In a servo motor, the winding's leads must run to the rear past a holding brake whose disc spins at 3,000 rpm. A guide has to keep them off it.

Heights run rearward from the winding board's rear face; angles are about the motor's axis.

- Leads: three of 3.1 mm at 23.2 mm radius, at 122°, 140° and 158°; two of 0.9 mm at 22.6 mm radius, at 100°.
- Brake: 38 mm across, its disc from 4.6 to 10.7 mm; a cable outlet at 62.5° reaches 24.1 mm radius.
- Brake screws and flange corners: from 24.3 mm on, reaching 25.8 mm radius, at 0°, 90°, 180° and 270°.
- Surrounding housing bore: 53 mm.
- Rear housing face: at 30.4 mm.
- Three tabs, 3 mm wide, stand 1.2 mm out of the board at 25.5 mm radius, at 60°, 180° and 300°.
- Hot surroundings, live conductors. 2,000 a year.

All five leads lie on one side, so a thin tube round the brake with one trough along its outside can carry them. The housing bore closes the trough. It is 5.3 mm deep, which puts its floor about 0.6 mm under the thick leads. With a 1 mm wall, about 0.9 mm remains to the spinning disc. The trough's lips are rounded so they do not cut insulation.

The tube is 52.7 mm across at most and 23.8 mm long, ending just before the brake's screw heads. Three fingers, 8 mm wide, go on between the screws at 45°, 225° and 315°. The fourth gap, at 135°, stays open for the leads. The fingers bring the length to 30.2 mm, so the guide is captive between board and rear housing with 0.2 mm of play and needs no fastener.

Three notches in the foot fit over the board's tabs. The piece is moulded in flame-retardant PBT-GF30, which insulates and stands the heat. Even walls and 0.5° of draft let it leave the mould.

The model, in CadQuery:

```python
"""Lead guide."""

import math
import cadquery as cq

RING_AT = 20
RING_L = 31
SPIGOT_L = 4.5
SHIELD_AT, SHIELD_T = RING_AT + RING_L, 7.5
HOUSING_AT, HOUSING_L = SHIELD_AT + SHIELD_T, 122.5
SHEETS = 180
SHEET_T = 0.35
STACK_AT = 74
STACK_L = SHEETS * SHEET_T
PEGS = 3
COLLAR_H = 7.5
TAB_W = 3
TAB_OVER = 1.2
TAB_ANGLE = 60
BOARD_T = 1.6
BOARD_AT = STACK_AT + STACK_L + COLLAR_H
GUIDE_D, GUIDE_L, GUIDE_WALL, GUIDE_DRAFT = 52.7, 23.8, 1, 0.5
TROUGH_ANGLES, TROUGH_DEPTH, TROUGH_LIP_R = (103, 130, 157), 5.3, 2
FINGER_ANGLES, FINGER_W, GUIDE_PLAY = (45, 225, 315), 8, 0.2
REAR_AT = HOUSING_AT + HOUSING_L


def polar(radius, angle):
    return radius * math.cos(math.radians(angle)), radius * math.sin(math.radians(angle))


def slope(angle):
    return math.tan(math.radians(angle))


GUIDE_AT = BOARD_AT + BOARD_T
FINGER_L = REAR_AT - SPIGOT_L - GUIDE_PLAY - GUIDE_AT - GUIDE_L


def guide_section(inset, z):
    """A round with a trough along its outside, in which the leads lie."""
    radius = GUIDE_D / 2 - inset
    depth = TROUGH_DEPTH + inset
    lip_r = TROUGH_LIP_R - inset
    start, middle, end = TROUGH_ANGLES

    # the lip's centre lies lip_r inside the round and lip_r outside the trough's end
    a, b, c = GUIDE_D / 2, radius - lip_r, depth + lip_r
    turn = math.degrees(math.acos((a**2 + b**2 - c**2) / (2 * a * b)))

    def lip_foot(trough_angle, lip_angle):
        (x, y), (u, v) = polar(a, trough_angle), polar(b, lip_angle)
        return x + (u - x) * depth / c, y + (v - y) * depth / c

    return (
        cq.Workplane("XY", origin=(0, 0, z))
        .moveTo(*polar(radius, end + turn))
        .threePointArc(polar(radius, middle + 180), polar(radius, start - turn))
        .tangentArcPoint(lip_foot(start, start - turn), relative=False)
        .tangentArcPoint(polar(a - depth, start), relative=False)
        .tangentArcPoint(polar(a - depth, end), relative=False)
        .tangentArcPoint(lip_foot(end, end + turn), relative=False)
        .tangentArcPoint(polar(radius, end + turn), relative=False)
        .close()
        .val()
    )


def guide_taper(inset=0):
    sections = [guide_section(inset + GUIDE_L * slope(GUIDE_DRAFT), 0), guide_section(inset, GUIDE_L)]
    return cq.Workplane(obj=cq.Solid.makeLoft(sections, True))


guide = guide_taper().cut(guide_taper(GUIDE_WALL))

# fingers reach between the brake's screws to the rear housing
finger_section = (
    cq.Sketch()
    .push([cq.Location((0, 0, 0), (0, 0, 1), angle) * cq.Location((GUIDE_D / 2, 0, 0)) for angle in FINGER_ANGLES])
    .rect(FINGER_W, FINGER_W)
    .reset()
    .circle(GUIDE_D / 2, mode="i")
    .circle(GUIDE_D / 2 - GUIDE_WALL, mode="s")
)
fingers = (
    cq.Workplane("XY", origin=(0, 0, GUIDE_L))
    .placeSketch(finger_section)
    .extrude(FINGER_L, taper=GUIDE_DRAFT)
)

tabs = (
    cq.Workplane("XY")
    .polarArray(GUIDE_D / 2, TAB_ANGLE, 360, PEGS)
    .rect(4 * GUIDE_WALL, TAB_W + 2 * GUIDE_PLAY)
    .extrude(TAB_OVER + GUIDE_PLAY)
)

result = guide.union(fingers).cut(tabs)
```
